In the hook of a small climbing robot, flat plastic fingers are stacked on long M3 screws. This piece keeps two neighbouring fingers apart.

- The gap between the fingers' facing sides is 9.0 mm, and this piece alone sets it.
- It slides onto the M3 screw during assembly, by hand and without a view of the far end.
- A sliding rod of 6 mm runs parallel to one of the screws, 8.2 mm from it centre to centre, and must stay free.
- The screw clamps the stack with about 200 N. The fingers are ABS and must not be dented.
- Twelve are needed this year. Dry rooms only.

Twelve plain sleeves are quickly turned from acetal rod in two set-ups, one for each end, so both faces are square and the 9.0 mm length is held.

The outside is 6 mm. Next to the sliding rod this leaves 8.2 - 3 - 3 = 2.2 mm free. The bore is 3.2 mm, an easy fit on an M3 screw, with a 0.3 mm chamfer at each end to find the thread blind. A 0.2 mm chamfer takes the sharp edge off the outside.

After the chamfers, each end bears on a ring from 3.8 to 5.6 mm in diameter, 13 mm² in area. The clamp's 200 N gives 15 MPa there, which both acetal and the ABS finger can take.

The part in build123d (millimetres):

```python
"""Short spacer."""

from build123d import *

M3_CLOSE = 3.2
LEAD_IN = 0.3
EAR_Z = 8
EAR_T = 2.5
CHEEK = 26
BACK = CHEEK - 1.5  # from the hook's middle to the outer fingers' outside faces
FINGER_T = 2.5
INNER_X = CHEEK - EAR_Z - EAR_T - 5  # from the hook's middle to the inner fingers' inside faces
SPACER_D = 6
SPACER_CHAMFER = 0.2
SPACERS = {"Short spacer": BACK - 2 * FINGER_T - INNER_X, "Jaw spacer": CHEEK - FINGER_T - INNER_X, "Middle spacer": 2 * INNER_X}
BASE = (Align.CENTER, Align.CENTER, Align.MIN)
length = SPACERS["Short spacer"]

with BuildPart() as spacer:
    Cylinder(SPACER_D / 2, length, align=BASE)
    chamfer(spacer.edges().filter_by(GeomType.CIRCLE), SPACER_CHAMFER)
    Hole(M3_CLOSE / 2)
    chamfer(spacer.edges().filter_by(GeomType.CIRCLE).group_by(SortBy.RADIUS)[0], LEAD_IN)

result = spacer.part
```
